A clear-sided desk cube needs a rear wall that carries its controller and lets a switch knob through. Datum: the wall's middle at table height, seen from inside; x right, y up, mm.

- It stands on the floor at y = 2 and ends at y = 80.
- Side walls: inner faces x = ±33, outer ±35. Their fingers, y = 19.15 to 57.85, reach 2 past this wall's inner face.
- Shelf: underside y = 66, 2 thick; tabs 10 wide at x = ±25, also reaching 2.
- Controller bracket, flat on the inner face: M2 screws from outside at (-19, 7) and (7, 37), with shoulders 3 x 1.2 and heads 5.5 x 0.6. Its 3 mm pegs at (-19, 31) and (14, 7) are 2.2 long and end in noses that reach 1.8 further towards +x.
- Knob: 3.8 square, centred at (-13.5, 40.5), moving 2.4 along x; a fingertip must reach it.
- The bracket hangs on it with up to 13 N in a shock.
- Yearly need: 20.

Clear 2 mm acrylic, cut by laser, gives the view, and the outline, slots and window in one pass. Recesses of 2 x 39 mm in both edges take the side walls' fingers, and two slots of 10.3 x 2.3 mm take the shelf's tabs.

The pegs' noses point sideways, so each peg gets a slot 5.3 mm long and 3.5 mm wide. The bracket enters 1.8 mm to the left and slides right, and the noses then overlap the wall by about 1.5 mm. It hangs there while its screws are started.

The screw holes are drilled to 3.4 mm, with counterbores 6 mm wide and 0.8 mm deep milled from outside. They leave 1.2 mm of wall, the length of the screw's shoulder, so tightening doesn't squeeze the acrylic. The heads end 0.2 mm below the surface.

The knob sweeps 6.2 x 3.8 mm. A 12 x 9 mm window leaves 2.9 mm at each end of its travel for a fingertip, and its corners are rounded to 2.5 mm.

The model, in CadQuery:

```python
"""Rear wall."""

import cadquery as cq

WIDTH = 70
HEIGHT = 80
SHEET = 2                           # set to the sheet as measured
INSIDE = WIDTH - 2 * SHEET
FINGER_LOW, FINGER_HIGH = 19, 58    # the side walls' finger lies between these heights
JOINT_PLAY = 0.3                    # of fingers and tabs; the cement holds on the faces beside them, which touch
SHELF_Z = 66                        # underside
TAB = 10
TAB_PITCH = 50
CASE_HOLE, COUNTERBORE, COUNTERBORE_DEPTH = 3.4, 6, 0.8     # ISO 273 medium, for the case screws' 3 mm shoulders; with another SHEET, set the depth to SHEET - 1.2, the shoulders' length
BOARD_BACK = 7.6                    # from the board's back to the rear wall
BOARD_AT = (-7, INSIDE / 2 - BOARD_BACK, 31)
SWITCH_AT = (-6.5, 9.5)
KNOB_WINDOW = (12, 9, 2.5)          # the knob stands 1.9 out of it, for a fingertip
PEG_HOLE = 3.5
PEG_AT = [(-12, 0), (21, -24)]
HOOK = 1.8
WALL_SCREW_AT = [(-12, -24), (14, 6)]


def on_rear_wall(x, y):
    """A place on the board, in the rear wall's flat."""
    return BOARD_AT[0] + x, BOARD_AT[2] + y


finger_middle, finger = (FINGER_LOW + FINGER_HIGH) / 2, FINGER_HIGH - FINGER_LOW
slot_middle = SHELF_Z + (SHEET + JOINT_PLAY) / 2
window_width, window_height, window_radius = KNOB_WINDOW

knob_window = (
    cq.Workplane("XY")
    .pushPoints([on_rear_wall(*SWITCH_AT)])
    .rect(window_width, window_height)
    .extrude(SHEET)
    .edges("|Z")
    .fillet(window_radius)
)

screw_places = [on_rear_wall(*at) for at in WALL_SCREW_AT]

result = (
    cq.Workplane("XY")
    .pushPoints([(0, (SHEET + HEIGHT) / 2)])
    .rect(WIDTH, HEIGHT - SHEET)
    .extrude(SHEET)
    # corner fingers
    .pushPoints([(-WIDTH / 2, finger_middle), (WIDTH / 2, finger_middle)])
    .rect(2 * SHEET, finger)
    .cutBlind(SHEET)
    # the shelf's two slots
    .pushPoints([(-TAB_PITCH / 2, slot_middle), (TAB_PITCH / 2, slot_middle)])
    .rect(TAB + JOINT_PLAY, SHEET + JOINT_PLAY)
    .cutBlind(SHEET)
    .cut(knob_window)
    .pushPoints([on_rear_wall(x - HOOK / 2, y) for x, y in PEG_AT])
    .slot2D(HOOK + PEG_HOLE, PEG_HOLE)
    .cutBlind(SHEET)
    # case screws, counterbored from the underside
    .pushPoints(screw_places)
    .circle(CASE_HOLE / 2)
    .cutBlind(SHEET)
    .pushPoints(screw_places)
    .circle(COUNTERBORE / 2)
    .cutBlind(COUNTERBORE_DEPTH)
)
```
